A robot picks cartons from a conveyor that stands on its own feet, and the pick point must not wander after it has been taught. A link has to hold the conveyor to the robot's base. From the robot's axis at floor level, the base offers a flat underside at z = 78 mm, from y = 600 to 720, with M8 threads at y = 660; the conveyor's crosspiece has an underside at z = 230, from y = 960 to 1010, with M6 threads at y = 985. Both pairs of threads are at x = 45 and 115. People lean against the conveyor with up to 300 N in any level direction. The floor is dry, and 100 links are needed a year.

The two faces are parallel, 152 mm apart in height, and both look down. One strip with two bends reaches from one to the other, and all four screws go in from below. I cut it by laser from 5 mm S235, then bend and powder-coat it.

The strip is 120 mm wide, which spreads the screws 70 mm apart and makes it stiff against sideways pushes. A push along y bends it across its thickness. With both ends held flat, 300 N x 152 mm / 2 = 23 N m acts on 500 mm³, about 46 MPa.

The bends lie at y = 735 and 945, 15 mm clear of the two seats, so both ends lie flat on them. The conveyor's weight stays on its own feet, and the strip only locates it. The holes are 9 mm for the M8 screws and 6.6 mm for the M6.

The part in CadQuery (millimetres):

```python
"""Conveyor tie. From under the base's cross member to under the conveyor's first leg frame, so that the pick point stays where it was taught."""

import math

import cadquery as cq

DECK_Z = 150
DECK = 12
BEAM = 60
BEAM_Y = (-930, 600)
BEAM_Z = DECK_Z - DECK - BEAM
CROSS_WIDTH = 120
CROSS_Y = BEAM_Y[1] + CROSS_WIDTH / 2
TIE_X, TIE_WIDTH, TIE_SHEET, TIE_BOLTS_X, TIE_BENDS_Y = 80, 120, 5, (45, 115), (735, 945)  # it fixes the conveyor to the base
LEG = 50
LEGS_Y = (985, 1975)
TIE_Z = 255
CLEARANCE = {2.5: 2.9, 3: 3.4, 4: 4.5, 5: 5.5, 6: 6.6, 8: 9, 10: 11, 12: 13.5}

TIE_FEET = [(CROSS_Y, BEAM_Z, 8), (LEGS_Y[0], TIE_Z - LEG / 2, 6)]  # y, z and screw

(low_y, low, _), (high_y, high, _) = TIE_FEET
slope = math.atan2(high - low, TIE_BENDS_Y[1] - TIE_BENDS_Y[0])
shift = TIE_SHEET / 2 * math.tan(slope / 2)  # of the corners from the middle line's bends, along y
top = [(TIE_BENDS_Y[0] - shift, low), (TIE_BENDS_Y[1] - shift, high)]
bottom = [(TIE_BENDS_Y[0] + shift, low - TIE_SHEET), (TIE_BENDS_Y[1] + shift, high - TIE_SHEET)]

tie = (
    cq.Workplane("YZ", origin=(TIE_X, 0, 0))
    .polyline([
        (low_y - LEG / 2, low), *top, (high_y + LEG / 2, high),
        (high_y + LEG / 2, high - TIE_SHEET), *reversed(bottom), (low_y - LEG / 2, low - TIE_SHEET),
    ])
    .close()
    .extrude(TIE_WIDTH / 2, both=True)
)

# bends have an inside radius of one thickness
for corners, radius in (((top[0], bottom[1]), TIE_SHEET), ((bottom[0], top[1]), 2 * TIE_SHEET)):
    first, second = [cq.selectors.NearestToPointSelector((TIE_X, y, z)) for y, z in corners]
    tie = tie.edges(first + second).fillet(radius)

for y, z, d in TIE_FEET:
    holes = (
        cq.Workplane("XY", origin=(0, y, z))
        .pushPoints([(x, 0) for x in TIE_BOLTS_X])
        .circle(CLEARANCE[d] / 2)
        .extrude(-2 * TIE_SHEET)
    )
    tie = tie.cut(holes)

result = tie
```
